Design the ram between a track tensioner's grease barrel and its recoil spring. Measure back from the ram's front end, with a new belt fitted. The barrel's floor is 40 mm ahead. Its bore is 38 mm for the first 20 mm, then 40 mm up to its mouth at 130 mm. The barrel can move 60 mm forward and 40 mm back. A spring seat of 50 mm bore and 45 mm length has its front face at 197 mm. The spring, 88 mm inside, ends at 527 mm on a fixed 20 mm plate with a 30.4 mm hole. It is 364 mm long when free and 315 mm as fitted, at 28 kN, and must keep that preload with the belt off. Recoil must stop after 25 mm, at 42 kN. Mud gets near it. Sixty a year.

One turned piece does the work of ram, collar, recoil stop and drawbolt, so no thread or weld lies in the 42 kN path. It is 629 mm long, turned between centres from heat-treated 42CrMo4 and zinc plated.

The nose is 36 mm for 22 mm, so it enters the 38 mm bore when the barrel is right back, and grease still flows round it. The O-ring's groove starts at 30 mm. With the barrel fully forward, the ring is still 35 mm inside the mouth.

A 60 mm collar pushes the spring seat, which is pressed onto 50.04 mm. Behind it the body is 48 mm and ends at 502 mm, so its shoulder meets the plate after 25 mm.

The M24 tail is 90 mm long. With the spring free, 33 mm still stand behind the plate, enough to start a lock nut and draw the spring down. At 28 kN the 19.6 mm thread relief sees 93 MPa.

CAD program (CadQuery, mm):

```python
"""Grease ram. Ram, collar, recoil stop and tail in one; the nut on the long tail draws the spring down and keeps its preload."""

import cadquery as cq

FORK_T = 20
BRIDGE_Y = 560
LET_OFF = 40
RECOIL = 25
RAM_D = 40
BARREL_BASE = 45
RAM_NOSE = (36, 0, 22)
RAM_GROOVE = (34.4, 30, 34.8)
RAM_Y = BRIDGE_Y + FORK_T + BARREL_BASE + LET_OFF
SEAT_Y = 862
SEAT_T = 15
RAM_BODY = 50
RAM_TAIL = 30
SPRING_L = 315
ABUTMENT_Y = SEAT_Y + SEAT_T + SPRING_L
RAM_L, RAM_THREAD = ABUTMENT_Y + 12 - RAM_Y, (24, 90)  # to its thread; diameter and length of that
RAM_RELIEF = (19.6, RAM_L, RAM_L + 6)


def step(d, z0, z1, ends, lead=0.5):
    """Turned step about z, from z0 to z1; the chosen ends get a lead-in."""
    body = cq.Workplane("XY", origin=(0, 0, z0)).circle(d / 2).extrude(z1 - z0)
    return body.faces(ends).edges().chamfer(lead)


def groove(root, z0, z1, d):
    return cq.Workplane("XY", origin=(0, 0, z0)).circle((d + 1) / 2).circle(root / 2).extrude(z1 - z0)


collar, stop = SEAT_Y - RAM_Y, ABUTMENT_Y - RECOIL - RAM_Y
ram = (
    step(*RAM_NOSE, "<Z")
    .union(step(RAM_D - 0.1, RAM_NOSE[2], collar, "<Z"))
    .union(step(60, collar - 12, collar, "<Z or >Z"))
    .union(step(RAM_BODY + 0.04, collar, collar + 30, ">Z"))
    .union(step(RAM_BODY - 2, collar, stop, ">Z"))
    .union(step(RAM_TAIL, stop, RAM_L, ">Z"))
    .union(step(RAM_THREAD[0], RAM_L, RAM_L + RAM_THREAD[1], ">Z"))
    .cut(groove(*RAM_GROOVE, RAM_D))
    .cut(groove(*RAM_RELIEF, RAM_THREAD[0]))
)

result = ram
```
